The underside of a bench-mounted positioning stage has open rooms with fine wires and a ceramic actuator in them, and needs a removable cover that carries no load. Taking the centre of the base as datum, the rooms are a central one of 47 x 32.6 mm, a 10 mm wide slot that runs on to x 28, and two wells that reach x -28.5 and y ±13; the cover seats 1.2 mm above the base plane on four tapped M2 holes at x ±16, y ±19, under screw heads 4 mm across and 0.5 mm high, while a moving platform hangs 1.5 mm above the base plane. Nothing may touch the base, which must stay bare around four 4.5 mm mounting holes on 54 x 40 mm; we need 300 a year.

Height decides the thickness. Of the 1.2 mm available the screw heads take 0.5, so a 0.5 mm sheet leaves them 0.2 mm clear of the base. The platform keeps 0.3 mm above the sheet. Stainless 304 stays flat enough at this thickness and needs no paint.

The outline is two crossed rectangles. One of 58 x 33 mm closes the slot and wells; one of 41 x 44 mm reaches out to the four screws. The corners left free belong to the mounting holes, whose edges stay at least 1.25 mm from the sheet, so the frame bears on the base right beside each bolt.

One flat thickness with plain 2.4 mm clearance holes can be laser-cut straight from a drawing, with no tool to pay for at 300 a year. Outer corners are R2 and inner ones R0.5. The sheet is then deburred and passivated.

The part in build123d (millimetres):

```python
"""Bottom cover. x and y run from the centre of the base; z = 0 is the sheet's lower face, 0.7 mm above the base plane."""

from build123d import *

LID_ARMS = [(58, 33), (41, 44)]
LID_R = 2
LID_T = 0.5
LID_SCREWS = (32, 38)
M2_CLEAR = 2.4

with BuildPart() as lid:
    with BuildSketch() as outline:
        for arm in LID_ARMS:
            Rectangle(*arm)
        corners = outline.vertices().sort_by_distance((0, 0, 0))
        fillet(corners[4:], LID_R)
        fillet(outline.vertices().sort_by_distance((0, 0, 0))[:4], LID_T)
        with GridLocations(*LID_SCREWS, 2, 2):
            Circle(M2_CLEAR / 2, mode=Mode.SUBTRACT)
    extrude(amount=LID_T)

result = lid.part
```
